Work up to 450 mm wide and 6 mm thick rides on a belt through a hood, and each of the hood's two ends is closed by one of these parts, which lets the work pass. It covers the edge of a bent sheet 850 mm long and 313 mm high, with 40 mm corners at the top and 3 mm at the bottom; with y from the hood's middle and z from its foot, the belt's middle is at y = -30 mm, 13 mm below the foot. Inside slides a shutter 590 mm wide, centred on the belt, which keeps fingers from the plasma: its top is at z = 136 mm when down, it rises 25 mm, and M4 screws clamp it at y = -312 and 252 mm, z = 12 and 110 mm when down; at one end a 5 mm hexagon key must also reach a clamp at y = -30 mm, z = 247 mm, and 120 are needed a year.

The part is flat, so laser cutting alone gives its shape. I use 1.5 mm DC01, which welds to the hood's bent sheet and is powder coated with it. The outline follows that sheet's corners.

The mouth is 524 mm wide, centred on the belt, and leaves 37 mm on each side of the widest work. It is 90 mm high. The shutter laps it by 33 mm at each side and by 46 mm at the top when down, so the only way in is under the shutter.

Four upright slots, 4.5 mm wide and 29 mm long, guide the shutter's screws. A 4 mm screw travels 29 - 4 = 25 mm in them, so the slots' upper ends also stop the shutter. They keep nearly 18 mm of sheet beside the mouth.

A 7 mm hole passes the key, which measures 5.8 mm across its corners. Only one end needs it, but I cut it in both, so that a single part serves either end.

CAD program (build123d, mm):

```python
"""Hood side, drawn lying flat: x is the hood's y, and y is its z."""

from build123d import *

CLEAR = {3: 3.4, 4: 4.5, 5: 5.5, 6: 6.6, 8: 9}  # clearance holes
FRAME_TOP = 850
SHEET, PLATE = 1.5, 2  # the two sheet thicknesses; bends have that inner radius
DECK_Z = FRAME_TOP + PLATE
BELT_Y = -30
HOOD_Y = 425
HOOD_H = 313
HOOD_R = 40
MOUTH_W, MOUTH_H = 524, 90
SHUTTER_SLOT = 25
SHUTTER_SCREW_Y = 282
SHUTTER_SLOT_ZS = (12, 110)
SHUTTER_DOWN = 2
SHUTTER_UP = SHUTTER_SLOT - SHUTTER_DOWN
SHUTTER_SCREW_ZS = [z + SHUTTER_DOWN for z in SHUTTER_SLOT_ZS]
KEY_HOLE = 7
ROD_L = 230
GUIDE_FOOT = (100, 26, 36)
GUIDE_SOCKET = 20
ROD_Z = DECK_Z + GUIDE_FOOT[2] - GUIDE_SOCKET
BRIDGE_SOCKET = 6
BRIDGE_Z = ROD_Z + ROD_L - BRIDGE_SOCKET
CLAMP_Z = BRIDGE_Z + 7
X, Y, Z = Vector(1, 0, 0), Vector(0, 1, 0), Vector(0, 0, 1)
CUT = Mode.SUBTRACT
BOTH = (-1, 1)


def span(size, middle=0):
    return middle - size / 2, middle + size / 2


def outline(points):
    """A sketch through (x, y) or (x, y, corner radius)."""
    if sum(a[0] * b[1] - a[1] * b[0] for a, b in zip(points, points[1:] + points[:1])) < 0:
        points = points[::-1]
    with BuildSketch() as sketch:
        Polygon(*[p[:2] for p in points], align=None)
        for x, y, radius in [p for p in points if len(p) == 3]:
            fillet(sketch.vertices().sort_by_distance((x, y, 0))[0], radius)
    return sketch.sketch


def prism(sketch, axis, ends, mode=Mode.ADD):
    """Extrudes a sketch between two coordinates: along "x" it lies in y, z; along "y" in x, z; along "z" in x, y."""
    plane, way = {"x": (Plane.YZ, X), "y": (Plane.XZ, Y), "z": (Plane.XY, Z)}[axis]
    extrude(Pos(way * min(ends)) * (plane * sketch), amount=abs(ends[1] - ends[0]), dir=way, mode=mode)


def slots(points, apart, wide, turn=0):
    with BuildSketch() as sketch:
        with Locations(*points):
            SlotCenterToCenter(apart, wide, rotation=turn)
    return sketch.sketch


SHUTTER_SCREWS = [(BELT_Y + k * SHUTTER_SCREW_Y, z) for k in BOTH for z in SHUTTER_SCREW_ZS]

front, rear = span(MOUTH_W, BELT_Y)
with BuildPart() as side:
    prism(outline([(-HOOD_Y, 0, 2 * SHEET), (front, 0), (front, MOUTH_H, 3), (rear, MOUTH_H, 3), (rear, 0), (HOOD_Y, 0, 2 * SHEET),
                   (HOOD_Y, HOOD_H, HOOD_R), (-HOOD_Y, HOOD_H, HOOD_R)]), "z", span(SHEET))
    prism(slots([(y, z + SHUTTER_UP - SHUTTER_SLOT / 2) for y, z in SHUTTER_SCREWS], SHUTTER_SLOT + 4 - CLEAR[4], CLEAR[4], 90), "z", span(SHEET), CUT)
    with Locations((BELT_Y, CLAMP_Z - DECK_Z)):
        Hole(KEY_HOLE / 2)

result = side.part
```
